Under the cast base of a robot lies its wiring room, open at the bottom. A seal must keep wash water from creeping in between the base and the ground steel plate that it is bolted to.

- Datum: the base's vertical axis, on its underside.
- The underside has a groove 9.525 mm wide and 2 mm deep. Its middle line runs from x = −266 to 231 mm, at y = ±250 mm near both ends and at y = ±222 mm from x = −188 to 155 mm, where it passes inside the bolts. Corners have a 12 mm radius.
- Base and plate must bear metal to metal.
- The seal must stay in the groove while the base is lowered.
- Constant damp, detergent.
- 300 a year.

Base and plate touch metal to metal, so the seal gets exactly the groove's 2 mm of height and must not hold the faces apart. Solid rubber thicker than that would need room to flow sideways. Closed-cell EPDM foam can shrink in volume instead.

I cut it 3 mm thick and 8 mm wide. Its section of 24 mm² is pressed into 19 mm², and its height falls by a third, which keeps it against both faces.

The width leaves about 0.8 mm on each side of the groove, so the band drops in without stretching and no foam is caught under the iron.

It is one closed ring with no joint to leak, laser-cut from sheet along the groove's line. A little glue holds it in the groove until the base is down.

CAD program (build123d, mm):

```python
"""Foot gasket."""

import math
from build123d import *

CUT = Mode.SUBTRACT
AXES = {"x": Vector(1, 0, 0), "y": Vector(0, 1, 0), "z": Vector(0, 0, 1)}
PITCH = {3: 0.5, 4: 0.7, 5: 0.8, 6: 1.0, 8: 1.25, 10: 1.5, 12: 1.75, 16: 2.0, 20: 2.5, 24: 3.0}
LEAD_IN = 0.5  # chamfer on seats and turned edges
EDGE_BREAK = 0.4  # chamfer on the open cut edges of pieces that are too large to tumble
GROOVE_FOAM = (8, 3)


def on(axis, level):
    """The plane across an axis. Its points are (y, z), (x, z) or (x, y)."""
    return {"x": Plane.YZ.offset(level), "y": Plane.XZ.offset(-level), "z": Plane.XY.offset(level)}[axis]


def mirrored(half):
    """A whole outline from its half at positive u."""
    return half + [(-p[0], *p[1:]) for p in half[::-1]]


FOOT_SEAL = [(x, y) for y, x in mirrored([(250, -266), (250, -188), (222, -188), (222, 155), (250, 155), (250, 231)])]  # round the wiring room, inside the bolts


def outline(points, r=0):
    """A polygon with round corners: r, or the third number of a point."""
    face = Face(Wire.make_polygon([p[:2] for p in points]))
    for p in points:
        if radius := p[2] if len(p) > 2 else r:
            face = face.fillet_2d(radius, [face.vertices().sort_by_distance((*p[:2], 0))[0]])
    return face


def seal_line(points, outward=0):
    """What a gasket's middle line encloses, or a line beside it."""
    middle = outline(points, 12)
    return Face(middle.outer_wire().offset_2d(outward)) if outward else middle


def seal_band(points, width):
    return (seal_line(points, width / 2) - seal_line(points, -width / 2)).face()


def pad(axis, low, high, sketch, mode=Mode.ADD):
    return extrude(on(axis, min(low, high)) * sketch, abs(high - low), dir=AXES[axis], mode=mode)


def pocket(axis, low, high, sketch):
    return pad(axis, low, high, sketch, CUT)


def point_length(d, angle=140):
    return d / 2 / math.tan(math.radians(angle / 2))


def tap_drill(m):
    return round(m - PITCH[m] + 0.01, 1)


def pilot_d(cut):
    if cut.kind == "ream":
        return round(cut.d - (0.2 if cut.d <= 13 else 0.5), 1)
    return tap_drill(cut.d) if cut.kind == "tap" else cut.d


def pilot_depth(cut):
    """How deep the drill goes at its full diameter."""
    return cut.depth + {"tap": 2 * PITCH.get(cut.d, 0), "ream": 1}.get(cut.kind, 0)


def machine(cuts):
    tools = []
    for cut in cuts:
        r, depth, pilot, deep = cut.d / 2, cut.depth, pilot_d(cut), pilot_depth(cut)
        if cut.kind == "bore":
            wall = [(r + LEAD_IN, 0), (r, -LEAD_IN), (r, -depth), (0, -depth)]
        elif cut.kind == "spot":
            wall = [(r, 0), (r, -depth), (0, -depth)]
        elif cut.kind == "drill":
            wall = [(r, 0), (r, -depth), (0, -depth - point_length(cut.d, cut.point))]
        elif cut.kind == "ream":
            wall = [(r, 0), (r, -deep), (pilot / 2, -deep), (0, -deep - point_length(pilot, cut.point))]
        else:
            wall = [(r, 0), (r, -depth), (pilot / 2, -depth), (pilot / 2, -deep), (0, -deep - point_length(pilot))]
        tool = Solid.revolve(Plane.XZ * outline([(0, 0), *wall]), 360, Axis.Z)
        tools += [at * tool for at in cut.spots]
    if tools:
        add(tools, mode=CUT)


axis = "z"
low = 0
high = GROOVE_FOAM[1]
sketch = seal_band(FOOT_SEAL, GROOVE_FOAM[0])
cuts = ()
windows = ()
broken = False

with BuildPart() as plate:
    pad(axis, low, high, sketch)
    if broken:
        chamfer(plate.faces().filter_by(on(axis, low)).edges(), EDGE_BREAK)
    for window in windows:
        pocket(axis, low, high, window)
    machine(cuts)

result = plate.part
```
